Eleven copper contact tips in a busbar clip need a lasting push toward the blade, and the contact pack has to be locked in its housing. One spring should do both.

Measure from the clip's axis and flange face.
- The pack's outer face is 5.72 off axis, with two pegs 2.5 across and 0.6 high, 11.7 back at heights ±2.7.
- The tips are 1.5 wide at 1.8 pitch. Their backs slope outward at 27°, from 4.7 off axis at 25 forward, and end 26.8 forward.
- The housing wall outside is 7.33 off axis at 14 forward and 7.57 at 14 back. The channel is at least 20 high.
- Two windows in that wall, 4.3 high and centred at heights ±8, have their front edges 6.3 back and their rear edges 11.4 back.

Aim for about 22 N on the resting tips, which the blade then lifts by 0.55. The lock must hold a 147 N rearward pull. It works warm; 40,000 a year.

Copper loses spring force when warm, so a steel part supplies the lasting push. Stainless 301, 0.46 mm thick, needs no plating and suits a progressive die.

The strip is a bow. It starts on the pack, where two holes drop over the pegs, leans out to the housing wall 14 mm forward, and returns to the tips. The wall takes the reaction. Ten slots of 0.6 mm divide the front into eleven teeth, one for each tip, so a high tip doesn't unload its neighbours. The free teeth end at 21°, and the tips push them out until they lie about parallel to the 27° backs.

The part is drawn free, with its bow bent 6° further inward than it sits. Made to its seated shape, it would only touch the resting tips and press on them with 0 N, not 22 N. The 6° set the free teeth about 1.2 mm further in; the angle is then trimmed on the first springs to reach 22 N.

Two lances, 3.5 mm wide, are slit from the edges and bent out into the windows. Their ends stand about 0.15 mm ahead of the rear edges. Under 147 N they carry 147 / (2 x 3.5 x 0.46) = 46 MPa in compression, but bending is far worse. Each end bears about 2 mm further out than the lance's bend, so its 73.5 N would put 73.5 x 2 / (3.5 x 0.46² / 6) = 1190 MPa there, above the yield of even full-hard 301, about 965 MPa. Friction and the window's front edge relieve the lance by an amount not worked out, so the lock isn't yet shown to hold. The strip must be full hard, and the hold still needs a pull test, of the lances as well as the plastic edge.

The part in FreeCAD (millimetres):

```python
"""Backing spring, drawn free: its bow is bent 6 degrees further inward than it sits in the clip.

x is the distance off the clip's axis, and y runs back from the flange face, so forward is -y.
"""

import FreeCAD as App
import Part
from FreeCAD import Vector
from math import cos, radians, tan

NOSE_W = 19
BOSS_H = 1.55
TIP_Y = -BOSS_H - 29.45
BODY_Y = 14
RAIL_Y = 19.5
CONTACT_T = 1.21
CONTACT_X = 3.3
FINGERS = 11
FINGER_PITCH = 1.8
FINGER_TIP_W = 1.5
COMB_H = (FINGERS - 1) * FINGER_PITCH + FINGER_TIP_W
CROWN_X, CROWN_Y, RAMP = 2.8, -22.65, 27  # the corner in the contacts' middle line where they meet the blade, and the slope from there to their ends, in degrees
PEG_D = 2.5
PEG_PLAY = 0.1
PEGS = [(11.7, 2.7), (11.7, -2.7)]


def on_ramp(y, behind=0.0):
    """The point at y on the middle of the ramp that all fingers end in, or that far behind it."""
    return CROWN_X + (CROWN_Y - y) * tan(radians(RAMP)) + behind / cos(radians(RAMP)), y


BACK_T, BACK_R, BACK_GAP, BACK_ROOT_Y = 0.46, 2, 0.6, -17.5
BACK_X, BACK_Y, BOW_X, BOW_Y = CONTACT_X + 2 * CONTACT_T + BACK_T / 2, BODY_Y, 7.1, -14
BACK_FREE = 6  # degrees by which the bow is bent further inward than it sits; this sets the force on the tips


def freed(x, y):
    """Where a point of the seated teeth lies when the spring is free: turned inward about the bow."""
    out, back, turn = x - BOW_X, y - BOW_Y, radians(BACK_FREE)
    return BOW_X + (out + back * tan(turn)) * cos(turn), BOW_Y + (back - out * tan(turn)) * cos(turn)


BACK_LINE = [(BACK_X, BACK_Y), (BOW_X, BOW_Y), *(freed(*on_ramp(y, (CONTACT_T + BACK_T) / 2)) for y in (-25, -26.3))]
BACK_SLOPE = (BOW_X - BACK_X) / (BACK_Y - BOW_Y)
LANCE_W, LANCE_ROOT_Y, LANCE_BEND_Y, LANCE_TIP = 3.5, -7, 4, (8.6, 11.2)
LANCE_LINE = [LANCE_TIP, (BACK_X + BACK_SLOPE * (BACK_Y - LANCE_BEND_Y), LANCE_BEND_Y), *BACK_LINE[1:]]
LANCE_Z = COMB_H / 2 - LANCE_W - BACK_GAP / 2  # the slit beside a lance


def side(line, thick, radius):
    """The left side of a bent strip: its start, the two ends of each bend with its middle between them, and its end."""
    points = [Vector(x, y, 0) for x, y in line]
    ways = [(b - a).normalize() for a, b in zip(points, points[1:])]
    offsets = [Vector(-way.y, way.x, 0) * (thick / 2) for way in ways]
    places = [points[0] + offsets[0]]
    for i, corner in enumerate(points[1:-1]):
        turn = ways[i].getAngle(ways[i + 1])
        reach = (radius + thick / 2) * tan(turn / 2)
        start = corner - ways[i] * reach + offsets[i]
        stop = corner + ways[i + 1] * reach + offsets[i + 1]
        outward = (ways[i] - ways[i + 1]).normalize()
        middle = (start + stop) * 0.5 + outward * ((stop - start).Length / 2 * tan(turn / 4))
        places += [start, middle, stop]
    places.append(points[-1] + offsets[-1])
    return places


def strip(line, thick, radius, z, height):
    """A bent strip that rises by height from z, from its middle line and its inside radius."""
    left, right = side(line, thick, radius), side(line[::-1], thick, radius)
    section = []
    place = left[0]
    for (_, *bends, end), across in ((left, right[0]), (right, left[0])):
        for start, middle, stop in zip(bends[::3], bends[1::3], bends[2::3]):
            section += [Part.LineSegment(place, start), Part.Arc(start, middle, stop)]
            place = stop
        section += [Part.LineSegment(place, end), Part.LineSegment(end, across)]
        place = across
    face = Part.Face(Part.Wire([curve.toShape() for curve in section]))
    face.translate(Vector(0, 0, z))
    return face.extrude(Vector(0, 0, height))


def slit(front, back, z):
    """A cutter for a slit with round ends, from y = front to y = back at height z."""
    r = BACK_GAP / 2
    outline = [
        Part.LineSegment(Vector(0, front + r, z - r), Vector(0, back - r, z - r)),
        Part.Arc(Vector(0, back - r, z - r), Vector(0, back, z), Vector(0, back - r, z + r)),
        Part.LineSegment(Vector(0, back - r, z + r), Vector(0, front + r, z + r)),
        Part.Arc(Vector(0, front + r, z + r), Vector(0, front, z), Vector(0, front + r, z - r)),
    ]
    face = Part.Face(Part.Wire([curve.toShape() for curve in outline]))
    return face.extrude(Vector(NOSE_W, 0, 0))


lance = strip(LANCE_LINE, BACK_T, BACK_R, LANCE_Z, COMB_H / 2 - LANCE_Z)
back = strip(BACK_LINE, BACK_T, BACK_R, -LANCE_Z, 2 * LANCE_Z)

finger_slits = [
    slit(TIP_Y, BACK_ROOT_Y, (i - (FINGERS - 2) / 2) * FINGER_PITCH)
    for i in range(FINGERS - 1)
]
lance_slits = [slit(LANCE_ROOT_Y, RAIL_Y, z) for z in (-LANCE_Z, LANCE_Z)]
peg_holes = [
    Part.makeCylinder((PEG_D + PEG_PLAY) / 2, NOSE_W, Vector(0, y, z), Vector(1, 0, 0))
    for y, z in PEGS
]

result = (
    back.multiFuse([lance, lance.mirror(Vector(0, 0, 0), Vector(0, 0, 1))])
    .cut(finger_slits + lance_slits + peg_holes)
    .removeSplitter()
)
Part.show(result)
```
